Please design the cap that joins the barrel of a sealant gun to its cast frame.

The datum is the frame's flat face, 45 mm across. Two pegs stand on it, 4 mm across and 2.5 mm high, 16.5 mm either side of the axis. An M14 screw on the axis pulls the cap onto this face through a steel washer 42 mm across, which lies inside the barrel.

The barrel is a thin tube, 52 mm outside with a 50 mm bore. It has a rounded external thread, 55 mm over the crests, 1.2 mm deep, 5 mm pitch, with 40 degree flanks, crests rounded to 1.85 mm radius and roots to 1 mm, in the first 20 mm from its end. Users unscrew it by hand, in gloves, for cleaning.

The barrel pulls on the cap with 880 N in use, and with 1,570 N if a nozzle blocks. The gun must lie in a box 75 mm deep. Yearly need: 50,000.

The cap has to carry the barrel's pull from a shallow thread to the washer, and be cheap at 50,000 a year. It is injection moulded in PA6-GF30, which is stiff and stands the weather.

The bore is 53.2 mm, so the barrel's thread overlaps by 0.9 mm per side over about two turns. The barrel's rounded crests and roots leave only about 0.3 mm of straight flank to bear on the cap. At 1,570 N the bearing stress is 1,570 / (2 x 170 x 0.3) = 15 MPa, still far below the roughly 100 MPa that damp PA6-GF30 stands. The thread is cut on a lathe after moulding, as we have no unscrewing core. A rounded groove at the floor, 56.6 mm across, gives the tool its run-out.

The floor is 3.5 mm thick, more than the pegs' height. The washer supports it to within 5 mm of the barrel's wall. Its holes are 14.5 mm for the screw and 4.4 mm for the pegs, which stop the cap turning with the barrel. Outside it is 64 mm across and 22 mm high, with six groups of three low ribs for gloves.

CAD program (FreeCAD, mm):

```python
"""Rear cap."""

from math import cos, radians, sin, tan

import FreeCAD as App
import Part
from FreeCAD import Vector

THREAD_D, THREAD_PITCH, THREAD_DEPTH, FLANK, THREAD_Z, THREAD_TURNS = 55, 5, 1.2, 40, 4, 4  # the crest passes +x at THREAD_Z from the end
CAP_D, CAP_H, CAP_EDGE, CAP_SHOULDER, CAP_DRAFT = 64, 22, 1, 1.5, 0.6
RIB_GROUPS, RIB_STEP, RIB_R, RIB_H = 6, 9.5, 3.5, 0.7
REAR_CAP_TURN = -6.5
CAP_FLOOR, CAP_BORE, CAP_MOUTH, THREAD_PLAY, GROOVE_FLAT = 3.5, 53.2, 1.8, 0.2, 2.1
UNDERCUT_D, UNDERCUT_L, UNDERCUT_RAMP, UNDERCUT_R = 56.6, 4.5, 1.5, 2  # the thread is cut after moulding, for want of an unscrewing core
PEG_HOLE = 4.4
PEG_R = 16.5
SCREW_CLEAR = 14.5
REAR_HOLES = [(0, SCREW_CLEAR), (PEG_R, PEG_HOLE), (-PEG_R, PEG_HOLE)]

ORIGIN, AXIS = Vector(0, 0, 0), Vector(0, 0, 1)


def polyline(points):
    """A wire through points (r, z) of the XZ plane."""
    return Part.makePolygon([Vector(r, 0, z) for r, z in points])


def helix(side, z):
    """The turns of a thread's groove, from one side (r, z) of its section; it starts on +x at z."""
    section = side + [(x, -y) for x, y in reversed(side)]
    path = Part.Wire(Part.makeHelix(THREAD_PITCH, THREAD_PITCH, THREAD_D / 2))
    turn = path.makePipeShell([polyline(section + section[:1])], True, True)
    return [turn.translated(Vector(0, 0, z + k * THREAD_PITCH)) for k in range(THREAD_TURNS)]


def cap_outside(turn):
    """A cap's outside, mouth up: a drafted drum with groups of three ribs."""
    lean, crest = CAP_H * tan(radians(CAP_DRAFT)), CAP_D / 2 + RIB_H
    drum = Part.makeCone(CAP_D / 2 - lean, CAP_D / 2, CAP_H)
    rib = Part.makeCone(RIB_R - lean, RIB_R, CAP_H, Vector(RIB_R - crest, 0, 0))  # on -x, its seam inside the drum
    ribs = [
        rib.rotated(ORIGIN, AXIS, step + k * 360 / RIB_GROUPS)
        for step in (-RIB_STEP, 0, RIB_STEP)
        for k in range(RIB_GROUPS)
    ]
    drum = drum.multiFuse(ribs).removeSplitter()
    envelope = Part.Face(polyline(
        [(0, 0), (crest - CAP_SHOULDER, 0), (crest + 1, CAP_SHOULDER + 1), (crest + 1, CAP_H - CAP_EDGE - 1),
         (crest - CAP_EDGE, CAP_H), (0, CAP_H), (0, 0)]
    )).revolve(ORIGIN, AXIS, 360)
    return drum.common(envelope).rotated(ORIGIN, AXIS, 90 + turn)  # chamfers both ends


def cap_room():
    """The hollow of a cap: bore, undercut and mouth."""
    bore, undercut, top = CAP_BORE / 2, UNDERCUT_D / 2, CAP_FLOOR + UNDERCUT_L
    corner = Part.Arc(
        Vector(undercut - UNDERCUT_R, 0, CAP_FLOOR),
        Vector(undercut - UNDERCUT_R + UNDERCUT_R * sin(radians(45)), 0, CAP_FLOOR + UNDERCUT_R - UNDERCUT_R * cos(radians(45))),
        Vector(undercut, 0, CAP_FLOOR + UNDERCUT_R),
    ).toShape()
    rest = polyline([
        (undercut, CAP_FLOOR + UNDERCUT_R),
        (undercut, top),
        (bore, top + UNDERCUT_RAMP),
        (bore, CAP_H - CAP_MOUTH),
        (bore + CAP_MOUTH, CAP_H),
        (0, CAP_H),
        (0, CAP_FLOOR),
        (undercut - UNDERCUT_R, CAP_FLOOR),
    ])
    return Part.Face(Part.Wire([corner] + rest.Edges)).revolve(ORIGIN, AXIS, 360)


def floor_holes(*holes):
    return [Part.makeCone(d / 2 + 0.05, d / 2, CAP_FLOOR, Vector(0, y, 0)) for y, d in holes]


turn = REAR_CAP_TURN
holes = REAR_HOLES

root, reach = THREAD_D / 2 + THREAD_PLAY, THREAD_DEPTH + THREAD_PLAY
part = cap_outside(turn).cut(cap_room())
for hole in floor_holes(*holes):
    part = part.cut(hole)
for groove in helix([(root, GROOVE_FLAT / 2), (root - reach, GROOVE_FLAT / 2 + reach * tan(radians(FLANK)))], CAP_FLOOR + THREAD_Z):
    part = part.cut(groove)

result = part
Part.show(result)
```
